Between a drone's hull and its removable left wing, this piece continues the wing's shape and holds the fixed half of the joint. Coordinates are x from the centre line, y aft, z up. The wing's root stands at x 108 and needs a gap of 0.3. Its section runs from y 426 to 700 and is 12 % thick. The hull's flank lies at about x 93 in front and x 67 behind. Two sleeves through it take the bending: 22 in diameter at y 522, z 249, and 14 at y 612, z 246. Two latch keepers, 11.7 long, 22 wide and 6.6 deep, sit in the upper surface, 0.2 proud of it, at y 497 and 644, and may see a tug of 50 N. A 32 × 12 plug at y 578, z 248 must float 0.5 each way in a 2 mm panel, 3.6 behind the face, with a flange 2 beyond its long sides. Sun and knocks are normal; 150 are needed yearly.

The sleeves take the wing's bending, so this is a shaped housing with accurate pockets. Its double curves, pockets and hollow would need a complicated mould, and 150 a year does not pay for one. It is printed in ASA, which stands sunlight, and then painted. It is printed standing on the flat face toward the wing. The fillet then overhangs all round, so it is printed on support, whose marks are sanded off before painting.

A 10 mm fillet blends the wing's section into the hull all round, and ends in a lip 1.2 mm thick along x, which is about 1.0 mm square to the hull where the flank leans in above the wing. This is less fragile than a feathered edge. The outer wall is 1.6 mm and the end wall 3 mm; the rest is hollow to save mass.

Material stays where parts are held: 2.4 mm beside and 1.9 mm under each keeper's pocket, and a 2 mm panel for the plug. The plug's opening is 33 × 13 mm, which gives the 0.5 mm float, and a recess 17 mm high takes its flange. Sleeves and keepers have 0.12 mm round them for adhesive.

CAD program (CadQuery, mm):

```python
"""Root fairing left."""

import math
import cadquery as cq

SEAM = 0.1  # half the bond line between two half shells
BOND = 0.12  # bond line between a frame and its skin
LEAN = 0.05  # draft at the rim of a half shell, as a slope
LAND = 0.5  # half the thickness of a trailing edge
HULL = [(-3, 2, 200, 196, 2), (0, 6, 204, 192, 2), (4, 12, 210, 188.5, 2), (10, 19, 216, 185, 2.1), (20, 28, 225, 180, 2.2),
        (40, 42, 240, 173, 2.3), (70, 56, 256, 162, 2.3), (100, 67, 268, 154, 2.3), (150, 80, 285, 141, 2.3), (200, 89, 297, 131, 2.3),
        (300, 97, 311, 120, 2.3), (420, 96, 317, 120, 2.3), (540, 88, 308, 128, 2.3), (660, 75, 290, 143, 2.3), (800, 57, 272, 161, 2.3),
        (950, 42, 257, 174, 2.3), (1150, 32, 243, 181, 2.2), (1400, 28, 238, 182, 2)]
HULL_STATIONS = (-3, 0, 4, 10, 20, 35, 55, 80, 110, 150, 200, 260, 330, 400, 470, 540, 620, 700, 790, 880, 980, 1080, 1180, 1290, 1400)
WING_TOP = ((0, 0), (0.6, 1.35), (2.5, 2.9), (7.5, 5), (15, 6.6), (30, 7.8), (45, 7.4), (65, 5.2))
WING_BOTTOM = ((0, 0), (0.6, 1.2), (2.5, 2.3), (7.5, 3.5), (15, 4.1), (28, 4.15), (42, 3.6))

WING_ROOT_X, WING_TE = 108, 700
WING_LE = ((50, 418), (1150, 564))  # x, leading edge: straight from the root out
WING_HEIGHT, WING_INCIDENCE = 239, 2  # height of the chord at the trailing edge
ROOT_FILLET = 10  # blends the wing into the hull, all round the root
FILLET_LIP = 1.2  # the fillet ends on the hull in an edge this thick, measured along x
JOINERS = ((522, 249, 20, 16), (612, 246, 12, 9))  # y, z, diameter, bore
SLEEVE_WALL = 1
ROOT_GAP = 0.3
FAIRING_WALL = 1.6
RIB_SHORT = 20
ROOT_PLUG = (32, 12)
ROOT_PLUG_AT = (578, 248)
PLUG_PANEL, PLUG_FLOAT = (3.6, 2), 0.5  # a plug that mates blind floats in a panel: how far it lies behind the plug's face, and its thickness
PLUG_FLANGE = (2, 1.5)
JOINT_POCKET_R = 2.6
LATCH = (45, 22, 8)
KEEPER = (12, 6.6)  # how far it reaches inboard of the wing's root, with the gap, and its depth
LATCH_YS = (497, 644)
LATCH_PROUD = 0.2


def pairs(items):
    """Each item with the next one."""
    return list(zip(items, items[1:]))


def running_total(steps):
    """The distance covered before each step and after the last."""
    totals = [0]
    for step in steps:
        totals.append(totals[-1] + step)
    return totals


def blend(rows, at):
    """The row at that place, on smooth curves that never overshoot the given rows."""
    steps = [b[0] - a[0] for a, b in pairs(rows)]
    k = min(max(sum(row[0] <= at for row in rows) - 1, 0), len(steps) - 1)
    t, h, row = (at - rows[k][0]) / steps[k], steps[k], []
    for column in list(zip(*rows))[1:]:
        rates = [(b - a) / step for (a, b), step in zip(pairs(column), steps)]
        slopes = [rates[0], *(2 * p * q / (p + q) if p * q > 0 else 0 for p, q in pairs(rates)), rates[-1]]
        row.append((1 + 2 * t) * (1 - t) ** 2 * column[k] + t * (1 - t) ** 2 * h * slopes[k] + t * t * (3 - 2 * t) * column[k + 1] + t * t * (t - 1) * h * slopes[k + 1])
    return row


def arch(middle, half, high, fullness):
    """Points at even steps over half a full oval, as (across, up)."""
    fine = []
    for k in range(241):
        turn = k * math.pi / 240
        rise = math.sin(turn) ** (2 / fullness) if 0 < k < 240 else 0
        fine.append(complex(middle + (half - LEAN * high * rise) * math.copysign(abs(math.cos(turn)) ** (2 / fullness), math.cos(turn)), high * rise))
    run = running_total(abs(b - a) for a, b in pairs(fine))
    spots = [fine[0]]
    for k in range(1, 12):
        far = run[-1] * k / 12
        i = sum(length <= far for length in run) - 1
        spots.append(fine[i] + (fine[i + 1] - fine[i]) * (far - run[i]) / (run[i + 1] - run[i]))
    spots.append(fine[-1])
    return [(spot.real, spot.imag) for spot in spots]


def hull_section(y):
    """The left half of the hull's section at y, closed along the centre plane."""
    half_width, top, bottom, fullness = blend(HULL, y)
    points = [cq.Vector(up, y, across) for across, up in arch((top + bottom) / 2, (top - bottom) / 2, half_width, fullness)]
    step = (points[1] - points[0]).Length
    ways = [cq.Vector(way, 0, -LEAN) * step for way in (1, -1)]
    curve = cq.Edge.makeSpline(points, tangents=ways, parameters=list(range(13)), scale=False)
    return cq.Wire.assembleEdges([curve, cq.Edge.makeLine(curve.endPoint(), curve.startPoint())])


def wing_side(x, up, inset=0, short=0):
    """The upper (1) or lower (-1) side of the wing at x: its curve, and its flat rear, ending short of the trailing edge."""
    half = WING_TOP if up > 0 else WING_BOTTOM
    (root_x, root_front), (tip_x, tip_front) = WING_LE
    front = root_front + (x - root_x) * (tip_front - root_front) / (tip_x - root_x)
    chord, slope = WING_TE - front, half[-1][1] / (100 - half[-1][0])
    marks = [math.sqrt(along) for along, _ in half]
    points = [cq.Vector(front + along * chord / 100, h * chord / 100 + LAND * min(along / 7.5, 1)) for along, h in half]
    ways = [cq.Vector(LEAN, 1) * (points[1].y / marks[1]), cq.Vector(1, -slope) * (chord * marks[-1] / 50)]
    corner = cq.Vector(WING_TE, LAND)
    if inset:
        skin = cq.Edge.makeSpline(points, tangents=ways, parameters=marks, scale=False)
        tangents = [skin.tangentAt(mark, mode="parameter") for mark in marks]
        points = [p - cq.Vector(-t.y, t.x) * inset for p, t in zip(points, tangents)]
        corner = cq.Vector(points[-1].x + (points[-1].y + SEAM) / slope, -SEAM)
    points[0] = cq.Vector(points[0].x - LEAN * SEAM, -SEAM)
    flat = corner - points[-1]
    rear = points[-1] + flat * ((WING_TE - short - points[-1].x) / flat.x)

    def place(p):
        seam = WING_HEIGHT + (WING_TE - p.x) * math.tan(math.radians(WING_INCIDENCE))
        return cq.Vector(x, p.x, seam + up * (p.y + SEAM))

    tangents = [place(way) - place(cq.Vector(0, 0, 0)) for way in ways]
    curve = cq.Edge.makeSpline([place(p) for p in points], tangents=tangents, parameters=marks, scale=False)
    return curve, cq.Edge.makeLine(curve.endPoint(), place(rear))


def wing_outline(x, inset=0, short=0):
    """The whole aerofoil at x, ending short of the trailing edge."""
    top, bottom = (wing_side(x, up, inset, short) for up in (1, -1))
    return cq.Wire.assembleEdges([*top, cq.Edge.makeLine(top[1].endPoint(), bottom[1].endPoint()), *bottom])


# The left half of fuselage and tail cone, from the centre plane out
HULL_HALF = cq.Solid.makeLoft([hull_section(y) for y in HULL_STATIONS])
# The inner end of the wing
WING_END = cq.Solid.makeLoft([wing_outline(x) for x in (WING_LE[0][0], WING_ROOT_X + 50)], True)


def exit_point(solid, start, end):
    """The point where the line from start to end leaves the solid."""
    inside = cq.Edge.makeLine(start, end).intersect(solid)
    return max((cq.Vector(*v.toTuple()) for v in inside.Vertices()), key=lambda point: (point - start).Length)


def skin_point(x, y):
    """The point of the wing's upper skin at x, y."""
    return exit_point(WING_END, cq.Vector(x, y, 0), cq.Vector(x, y, 400))


def latch_plane(y):
    """The top face of a wing's latch: x runs outboard from the root."""
    origin = skin_point(WING_ROOT_X, y)
    outboard = skin_point(WING_ROOT_X + 20, y) - origin
    aft = skin_point(WING_ROOT_X, y + 1) - skin_point(WING_ROOT_X, y - 1)
    normal = outboard.cross(aft).normalized()
    return cq.Plane(origin + normal * LATCH_PROUD, outboard, normal)


def plug_cutout(size, flange=0):
    """The opening in which a plug that mates blind floats, or the recess for its flange"""
    return cq.Sketch().rect(size[0] + 2 * PLUG_FLOAT, size[1] + 2 * (PLUG_FLOAT + flange)).vertices().fillet(JOINT_POCKET_R)


def root_spots(x):
    """Points and outward normals round the wing at x: aft over its upper side, round the trailing edge, and forward under it."""
    sides = []
    for up in (1, -1):
        curve, flat = wing_side(x, up)
        run = [*((curve, (k / 14) ** 2) for k in range(14)), *((flat, k / 4) for k in range(5))]
        sides.append([(line.positionAt(share), cq.Vector(up, 0, 0).cross(line.tangentAt(share))) for line, share in run])
    top, bottom = sides
    top[0] = bottom[0] = (top[0][0], cq.Vector(0, -1, 0))
    middle, aft = (top[-1][0] + bottom[-1][0]) * 0.5, cq.Vector(0, 1, 0)
    upper, lower = (((side[-1][0] + middle) * 0.5, (side[-1][1] + aft).normalized()) for side in (top, bottom))
    return top, [top[-1], upper, (middle, aft), lower, bottom[-1]], bottom[::-1]


def flank_point(y, z):
    """Where the fillet's lip would lie on the left side of the hull at y, z."""
    return exit_point(HULL_HALF, cq.Vector(1, y, z), cq.Vector(WING_ROOT_X, y, z)) + cq.Vector(SEAM + BOND + FILLET_LIP, 0, 0)


def fillet_arc(inner, outer, out):
    """The fillet across one line of the wing's skin: points of the arc from the wing to its lip, and the lip's foot, square into the hull."""
    span, corner = (outer - inner).normalized(), inner
    for _ in range(3):
        corner = inner + span * ((flank_point(corner.y, corner.z).x - inner.x) / span.x)
    beyond = corner + out * (ROOT_FILLET / 2)
    flank = (flank_point(beyond.y, beyond.z) - corner).normalized()
    reach = ROOT_FILLET / math.tan(span.getAngle(flank) / 2)
    edge, inward = corner + flank * reach, (flank * flank.dot(span) - span).normalized()
    arc = cq.Edge.makeTangentArc(corner + span * reach, span * -1, flank_point(edge.y, edge.z))
    return [*arc.positions([k / 5 for k in range(6)]), arc.endPoint() + inward * (2 * FILLET_LIP)]


def filleted_root(inner_x, face_x):
    """The wing's section from its root's face inward, flaring into the hull by the fillet, and running on inside the hull."""
    lines = []
    for inner_run, outer_run in zip(root_spots(inner_x), root_spots(face_x)):
        run = []
        for (inner, out), (outer, _) in zip(inner_run, outer_run):
            arc = fillet_arc(inner, outer, out)
            run.append([outer, *arc, cq.Vector(inner_x, arc[-1].y, arc[-1].z)])
        lines.append(run)
    steps = [running_total((b[1] - a[1]).Length + (b[-3] - a[-3]).Length for a, b in pairs(run)) for run in lines]
    face, *flare, foot, end = (
        cq.Wire.assembleEdges([cq.Edge.makeSpline([line[k] for line in run], parameters=marks) for run, marks in zip(lines, steps)])
        for k in range(len(lines[0][0])))
    faces = [cq.Face.makeFromWires(face), cq.Face.makeFromWires(end)]
    for sections in ([face, flare[0]], flare, [flare[-1], foot], [foot, end]):
        skin = cq.Solid.makeLoft(sections, len(sections) == 2)
        faces += [side for side in skin.Faces() if side.geomType() != "PLANE"]
    return cq.Solid.makeSolid(cq.Shell.makeShell(faces)).fix()


def make_root_fairing_left():
    """Blends the wing's section into the fuselage, and holds the keepers and the wing plug."""
    inner_x, face_x, end_wall = WING_LE[0][0], WING_ROOT_X - ROOT_GAP, 3
    latch_planes = [latch_plane(y) for y in LATCH_YS]

    hollow = cq.Workplane(obj=cq.Solid.makeLoft([wing_outline(x, FAIRING_WALL, RIB_SHORT) for x in (inner_x - 1, face_x - end_wall)], True))
    for plane in latch_planes:
        hollow = hollow.cut(cq.Workplane(plane).box(2 * KEEPER[0] + 5, LATCH[1] + 5, 2 * KEEPER[1] + 4))
    hollow = hollow.cut(
        cq.Workplane("XY", origin=(face_x, *ROOT_PLUG_AT)).box(2 * sum(PLUG_PANEL), ROOT_PLUG[0] + 6, 4 * ROOT_PLUG[1]))

    fairing = (
        cq.Workplane(obj=filleted_root(inner_x, face_x))
        .cut(hollow)
        .cut(cq.Workplane(obj=HULL_HALF).translate((SEAM + BOND, 0, 0)))
    )
    for plane in latch_planes:
        fairing = fairing.cut(cq.Workplane(plane).box(2 * (KEEPER[0] + BOND), LATCH[1] + 2 * BOND, 2 * (KEEPER[1] + BOND)))
    for y, z, diameter, _ in JOINERS:
        fairing = fairing.cut(cq.Workplane("YZ").center(y, z).circle(diameter / 2 + SLEEVE_WALL + BOND).extrude(WING_ROOT_X))
    opening = cq.Workplane("YZ", origin=(0, *ROOT_PLUG_AT)).placeSketch(plug_cutout(ROOT_PLUG)).extrude(WING_ROOT_X)
    recess = cq.Workplane("YZ", origin=(face_x, *ROOT_PLUG_AT)).placeSketch(plug_cutout(ROOT_PLUG, PLUG_FLANGE[0])).extrude(-PLUG_PANEL[0])
    return fairing.cut(opening).cut(recess)


result = make_root_fairing_left()
```
